Body of a servo motor: it grips the stator, joins the two end plates and carries an electronics box. Datum: front face and shaft axis; positions (across, up) in mm, across to the right as seen from behind.

- Length between end plates 62.5; outside within a 60 square.
- Stator: steel, 56.09 across, from 15.5 to 55.5. It must stay tight at 100 °C and react 3.8 N m. A 2 mm dowel at 7.25 across, 26.5 back, enters it from above to 26 from the axis.
- End plates: spigots of 55.94 × 8 in front, 54.94 × 2 behind. M3 screws in front at (26, 16.2) and each quarter turn; behind at (±16.2, ±26). 2 mm dowels at (27.7, −11.5) in front, (−27.7, −11.5) behind.
- M5 heads with 9.2 washers at (±24.75, ±24.75) need a clear run from the rear.
- Box: four M3 from above, ±17 across, 24 and 45.5 back.
- A cable guide 12.7 wide sits in the top, reaching back to 22.8.
- Yearly need: 10,000.

A 56 mm bore in a 60 mm square leaves 2 mm at the flats. Casting draft of 1° over 62.5 mm would take 1.1 mm of that, so I use an extruded 6063-T6 section, cut to length and bored.

The section has eight lobes for the end screws. Between them, four corner flutes of 4.64 mm radius clear the 9.2 mm washers along the whole length.

The stator goes in with the housing heated. Its interference is 0.09 mm cold. From 20 to 100 °C aluminium outgrows steel by 56 × 11×10⁻⁶ × 80 = 0.05 mm, so 0.04 mm remains. If the grip ever slipped, the dowel would carry 3.8 N m / 27 mm = 141 N, or 45 MPa in shear.

Behind the stack the bore drops to 55 mm, and that 0.5 mm shoulder stops the stator. A notch 13 mm wide and 23 mm long, open at the front, takes the cable guide.

CAD program (CadQuery, mm):

```python
"""Housing."""

import math
import cadquery as cq

FRAME = 60
FLANGE_T = 6.5
SHIELD_X = 69
HOUSING_L = SHIELD_X - FLANGE_T
LEAD_IN = 0.5
M3 = 3
M3_TAP = 2.5
LOBE_A, LOBE_B, LOBE_R = 26, 16.2, 4  # the flutes between the lobes take an M5 cap screw with a DIN 127 or ISO 7092 washer
TIE_SCREWS = [(LOBE_A, LOBE_B), (-LOBE_B, LOBE_A), (-LOBE_A, -LOBE_B), (LOBE_B, -LOBE_A)]
SHIELD_SCREWS = [(i * LOBE_B, j * LOBE_A) for i in (1, -1) for j in (1, -1)]
END_THREAD, END_DRILL = 8.5, 10
FRONT_DOWEL, REAR_DOWEL = (27.7, -11.5), (-27.7, -11.5)
DOWEL_D = 2
DOWEL_IN = 3.5
DOWEL_DRILL = 4.5
BOLT_CIRCLE = 70
BOLT = BOLT_CIRCLE / 2 * math.cos(math.radians(45))
STATOR_D = 56
STACK_X, SHEET_T, SHEETS = 22, 0.5, 80
STACK_L = SHEET_T * SHEETS
CLOCK_X = 33
CLOCK_Y = 7.25
CLOCK_TIP = 26
REAR_BORE = 55
NOTCH_W, NOTCH_END_X = 13, 29.5
BOX_X = 9.5
FEET = [(x, j * 17) for x in (21, 42.5) for j in (1, -1)]
FOOT_THREAD = 5.25
FOOT_DRILL = 6


def polar(r, degrees):
    return r * math.cos(math.radians(degrees)), r * math.sin(math.radians(degrees))


def revolved(points):
    """A closed outline of (radius, z), revolved about Z."""
    return cq.Workplane("XZ").polyline(points).close().revolve(360, (0, 0, 0), (0, 1, 0))


def drilled(depth, d, drill_depth, drill_d):
    """A blind tapped hole that runs from z = 0 down, with the drill's run-out and point."""
    point = drill_d / 2 * math.tan(math.radians(20))
    return revolved([(0, 0), (d / 2, 0), (d / 2, -depth), (drill_d / 2, -depth), (drill_d / 2, -drill_depth), (0, -drill_depth - point)])


def motor_section():
    """The frame's outline: eight screw lobes, and a flute at each corner for the mounting bolts."""
    span = math.dist((LOBE_A, LOBE_B), (BOLT, BOLT))
    flat = (FRAME / 2, LOBE_B)
    blend = (LOBE_A + (BOLT - LOBE_A) * LOBE_R / span, LOBE_B + (BOLT - LOBE_B) * LOBE_R / span)
    dx, dy = polar(LOBE_R, math.degrees(math.atan2(BOLT - LOBE_B, BOLT - LOBE_A)) / 2)
    lobe = (LOBE_A + dx, LOBE_B + dy)
    flute = polar(BOLT_CIRCLE / 2 - span + LOBE_R, 45)
    corner = [flat, lobe, blend, flute, blend[::-1], lobe[::-1], flat[::-1]]

    section = cq.Workplane("XY").moveTo(FRAME / 2, -LOBE_B)
    for _ in range(4):
        section = (
            section.lineTo(*corner[0])
            .threePointArc(corner[1], corner[2])
            .threePointArc(corner[3], corner[4])
            .threePointArc(corner[5], corner[6])
        )
        corner = [(-y, x) for x, y in corner]  # a quarter turn
    return section.close()


HOUSING_BORE = [(STATOR_D / 2 + LEAD_IN, 0), (STATOR_D / 2, LEAD_IN), (STATOR_D / 2, STACK_X + STACK_L - FLANGE_T), (REAR_BORE / 2, STACK_X + STACK_L - FLANGE_T),
                (REAR_BORE / 2, HOUSING_L - LEAD_IN), (REAR_BORE / 2 + LEAD_IN, HOUSING_L)]
HOUSING_FEET = [(y, BOX_X + x - FLANGE_T) for x, y in FEET]

housing = motor_section().extrude(HOUSING_L)
housing = housing.cut(revolved([(0, 0), *HOUSING_BORE, (0, HOUSING_L)]))

screw_hole = drilled(END_THREAD, M3, END_DRILL, M3_TAP)
for x, y in TIE_SCREWS:
    housing = housing.cut(screw_hole.rotate((0, 0, 0), (1, 0, 0), 180).translate((x, y, 0)))
for x, y in SHIELD_SCREWS:
    housing = housing.cut(screw_hole.translate((x, y, HOUSING_L)))

dowel_hole = drilled(DOWEL_IN, DOWEL_D, DOWEL_DRILL, DOWEL_D - 0.2)
housing = housing.cut(dowel_hole.rotate((0, 0, 0), (1, 0, 0), 180).translate((*FRONT_DOWEL, 0)))
housing = housing.cut(dowel_hole.translate((*REAR_DOWEL, HOUSING_L)))

foot_hole = drilled(FOOT_THREAD, M3, FOOT_DRILL, M3_TAP).rotate((0, 0, 0), (1, 0, 0), -90)
for x, z in HOUSING_FEET:
    housing = housing.cut(foot_hole.translate((x, FRAME / 2, z)))

# The dowel that clocks the stator
housing = housing.cut(
    cq.Workplane("XZ", origin=(CLOCK_Y, FRAME / 2, CLOCK_X - FLANGE_T))
    .circle(DOWEL_D / 2)
    .extrude(FRAME / 2 - CLOCK_TIP)
)

# Notch for the phase leads
housing = housing.cut(
    cq.Workplane("XZ", origin=(0, FRAME / 2, 0))
    .rect(NOTCH_W, 2 * (NOTCH_END_X - FLANGE_T))
    .extrude(4)
    .edges("|Y")
    .fillet(1.5)
)

result = housing
```
